Inside our metal lamp holder, an insulating sleeve has to stand between the live parts and the earthed housing. Heights are from the housing's lower rim.

The housing's bore is 37.58 mm up to about 27, and wider above. The sleeve goes onto the switch insert from below, and both then drop into the housing from above. The insert is 36 mm across. Two barbs at 135° and 315°, about 4 wide, reach 19.0 mm radius; they ramp from 41.5 up to flat tops at 45.5. Its ears, on a rib 11 wide, have their undersides at 56.5, at 45° and 225°. A 6 mm chain outlet leaves at 0°, at 45.5. A card disc closes the top at 60.5.

Live metal reaches from 4.5 to 58.3. A hand changing the lamp should meet the sleeve before the housing's rim. It gets warm. Quantity: 50,000 a year, at very low cost.

A thin, warm, cheap insulator suggests electrical pressboard. It is 0.5 mm thick, cut flat with a steel-rule die and rolled hot, so no mould is needed.

Rolled, it is 37.48 mm outside and slides in the 37.58 bore. It runs from 2.5 below the rim, where the hand meets it, to 60.0, just under the card disc.

A 3° slit lets it open over the barbs, which overlap its inner face by 19.0 − 18.24 = 0.76 mm a side. Two 5 mm windows then drop over them, with their upper edges on the flat tops at 45.5.

The notches for the ears have their floors at 56.25, not 56.5. Without that 0.25 mm of room, the ears could stop the sleeve before the barbs click in. They span 40° each, about 12.7 mm, to clear the 11 mm rib. A slot 6.4 wide, open at the top, passes the chain outlet.

The part in OpenSCAD (millimetres):

```openscad
// Liner.

$fn = 96;

WALL = 1.21;
SKIRT_D = 40;
SHELL_D = 42;
CHAIN_Z = 45.5;
GUIDE_SLOT = 6.4;
SHELL_H = 62;
CAP_Z = 61;
CARD = 0.5;
LINER_PROUD = 2.5;
LINER_R = SKIRT_D / 2 - WALL - 0.05;  // slides into the skirt
LINER_SEAM = 270;
LINER_WRAP = 357;
LINER_WINDOW = 5;
INSULATOR_Z = CAP_Z - CARD;
LINER_H = INSULATOR_Z - CARD;  // covers the terminals
LINER_NOTCH = 20;  // degrees to each side of an ear
// carry the insert, and take the lamp's torque on their flanks
EAR_Z = 56.5;
EAR_H = 3.6;
EAR_ROOT = 17;
EAR_ANGLE = 45;
LINER_ROOM = 0.25;  // between the ears and the floors of the liner's notches, so that both barbs click in
LINER_SEAT = EAR_Z - LINER_ROOM;
SCREW_ANGLE = 135;

module sector(inner, outer, start, end, z, h) {
    translate([0, 0, z])
        rotate([0, 0, start])
            rotate_extrude(angle = end - start)
                translate([inner, 0])
                    square([outer - inner, h]);
}

module guide() {
    rotate([90, 0, 90])
        linear_extrude(SKIRT_D)
            hull()
                for (z = [CHAIN_Z, SHELL_H])
                    translate([0, z])
                        circle(d = GUIDE_SLOT);
}

module windows() {
    translate([0, 0, CHAIN_Z - LINER_WINDOW / 2])
        rotate([90, 0, 90 + SCREW_ANGLE])
            linear_extrude(2 * SKIRT_D, center = true)
                offset(r = CARD)
                    square(LINER_WINDOW - 2 * CARD, center = true);
}

difference() {
    sector(LINER_R - CARD, LINER_R, LINER_SEAM, LINER_SEAM + LINER_WRAP,
           -LINER_PROUD, LINER_PROUD + LINER_H);

    for (angle = [EAR_ANGLE, EAR_ANGLE + 180])
        sector(EAR_ROOT, SHELL_D / 2, angle - LINER_NOTCH, angle + LINER_NOTCH,
               LINER_SEAT, LINER_ROOM + EAR_H);

    guide();
    windows();
}
```
